The squeegee of our floor scrubber hangs on an arm that hinges under the chassis. I need the piece that carries the hinge on each side, 2,000 a year.

Datum is the underside of the chassis plate, which is 5 mm mild steel. The hinge axis runs across the machine, 90 mm below it. The arm is 140 mm wide over its sides and moves 10° up and 6° down. Its 10 mm pin turns in a bought plastic bush on each side: 12 mm outside, a body 6 mm long, and a flange of 18 × 1 mm that faces the arm. Both bushes must line up.

Someone will step on one end of the raised squeegee; that can push one side up with 910 N and the other down with 310 N. A kick from the side can put 300 N along the pin, on one side alone. Dirty water splashes here.

The upward load is small; the side kick decides. It bends the lug over the full 90 mm from pin to chassis, so the lug should be widest at its root. I make it a flat tapered plate of mild steel, 28 mm wide at the rounded foot and 80 mm at the chassis. The thickness is 6 mm, which also supports the whole body of the bush. At the root 300 N × 90 mm gives 27 N m on 80 × 6 mm, or 56 MPa, well below the steel's 235.

Laser cutting gives the outline with no tool, and one shape serves left and right. The 12 mm seat isn't finished at the laser: welding would pull two finished holes out of line. Both seats are reamed together once the lugs are on the chassis. A hole lasered at the finished 12 mm would leave nothing to ream, so the laser cuts it at 11 mm, and 0.5 mm a side is left to bring the two into line. The hole's centre lies 16 mm above the lower edge, which leaves 10 mm of steel under the bush. Powder coat keeps the splashes off.

The part in build123d (millimetres):

```python
"""Arm lug, drawn flat: x runs toward the machine's rear, and y is the height over the floor. The chassis's underside is at y = 200."""

from build123d import *

UNDER = (Align.CENTER, Align.CENTER, Align.MAX)
CHASSIS_Z = 200
LINK_T = 6
PIN_D = 10
REAMING = 1  # the laser leaves this much of the bush's 12 mm seat, which is reamed once both lugs are welded on
ARM_PIVOT = (-30, 110)


def outline(points):
    """A polygon through (u, v) or, for a round corner, (u, v, radius)."""
    area = sum(a[0] * b[1] - a[1] * b[0] for a, b in zip(points, [*points[1:], points[0]]))
    face = Face(Wire.make_polygon([p[:2] for p in (points if area > 0 else points[::-1])]))
    for u, v, radius in (p for p in points if len(p) == 3):
        face = face.fillet_2d(radius, [face.vertices().sort_by_distance((u, v, 0))[0]])
    return face if face.normal_at().Z > 0 else -face


def both_sides(half):
    """The corners of a symmetric outline, from those with positive u."""
    return [*half, *((-p[0], *p[1:]) for p in reversed(half))]


def bore(places, diameter, depth):
    """Cuts a hole down the z axis of each place into the piece that is being built."""
    with Locations(*places):
        Cylinder(diameter / 2, depth, align=UNDER, mode=Mode.SUBTRACT)


y, z = ARM_PIVOT
with BuildPart() as lug:
    extrude(outline([(y + u, *rest) for u, *rest in both_sides([(14, z - 16, 14), (40, CHASSIS_Z)])]), LINK_T)
    bore([Pos(y, z, LINK_T)], PIN_D + 2 - REAMING, LINK_T)

result = lug.part
```
